A suspension arm on a tracked robot swings on a fixed steel journal. Design the plain bearing for it; one goes into each end of the arm's hub.

- Journal: 29.96 diameter, steel.
- Hub: steel, 34 bore, 50 long.
- A thrust face stands 2.1 beyond each end of the hub, 62 in diameter at the inner end and 40 at the outer. At the inner end an O-ring of 40 bore lies round the gap.
- Grease enters the hub through a 5 mm hole centred 17 from its inner end, and must reach both bearings.
- Load: a tilting moment of 270 N m on the pair in a skid turn, with slow swinging through a limited angle.
- Mud and water outside the seal.
- 3,200 a year.

Slow swinging under high load, with grease, suits phosphor bronze on steel. The bush is turned from tube.

The grease hole starts 14.5 mm into the hub, so the body stops at 14 and leaves it open. A 2 mm flange of 40 diameter takes the end thrust and fits inside the O-ring. With the flange, the bore is 16 long, and the middles of the two bushes stand 38 apart. The moment then puts 270 / 0.038 = 7.1 kN on each: 7,100 / (30 × 16) = 15 MPa.

The outside is 34.06, a press fit of 0.06 in the hub. Pressing closes the bore, so it is turned to 30.06 and ends near 30.00. That leaves about 0.04 of running play without reaming.

The model, in build123d:

```python
"""Pivot bush. Its bore closes to size as it is pressed in."""

import math
from build123d import *

EDGE = 0.5  # lead-in on turned ends, bores and shoulders
PRESS = 0.06
PIVOT_D = 30
BUSH_OD = 34
BUSH_FLANGE = 40
BUSH_L = 14
THRUST_T = 2


def outline(points, radius=0, plane=Plane.XY):
    """A closed outline. A point's third figure is its own corner radius."""
    area = sum(a[0] * b[1] - b[0] * a[1] for a, b in zip(points, points[1:] + points[:1]))
    points = points if area > 0 else points[::-1]
    with BuildSketch(plane) as sketch:
        Polygon(*[p[:2] for p in points], align=None)
        for p in points:
            if r := p[2] if len(p) > 2 else radius:
                fillet(sketch.vertices().sort_by_distance((*p[:2], 0))[0], r)
    return sketch.sketch


def half_section(points, plane=Plane.XZ, edge=EDGE):
    """Half section of a turned piece from (diameter, z), anticlockwise. Square edges that face an open end get a lead-in; a third figure rounds the corner."""
    ring, out = [Vector(p[0] / 2, p[1]) for p in points], []
    sides = list(zip(ring, ring[1:] + ring[:1]))
    for point, before, (here, after) in zip(points, ring[-1:] + ring[:-1], sides):
        a, b = here - before, after - here
        square = edge and here.X > 0 and abs(a.dot(b)) < 1e-9 and a.cross(b).Z > 0 and min(a.length, b.length) > 2.5 * edge
        face = a if abs(a.Y) < 1e-9 else b
        r, way = here.X + (-0.1 if face is a else 0.1) * math.copysign(1, face.X), -math.copysign(1, face.X)
        shut = any((p.X - r) * (q.X - r) < 0 and (p.Y + q.Y - 2 * here.Y) * way > 1e-6 for p, q in sides)
        ends = [here - a.normalized() * edge, here + b.normalized() * edge] if square and not shut else [here]
        out += [(p.X, p.Y, *point[2:]) for p in ends]
    return outline(out, plane=plane)


with BuildPart() as part:
    bore, d = PIVOT_D + PRESS, BUSH_OD + PRESS
    revolve(half_section([(bore, -THRUST_T), (BUSH_FLANGE, -THRUST_T), (BUSH_FLANGE, 0), (d, 0), (d, BUSH_L), (bore, BUSH_L)]), Axis.Z)

result = part.part
```
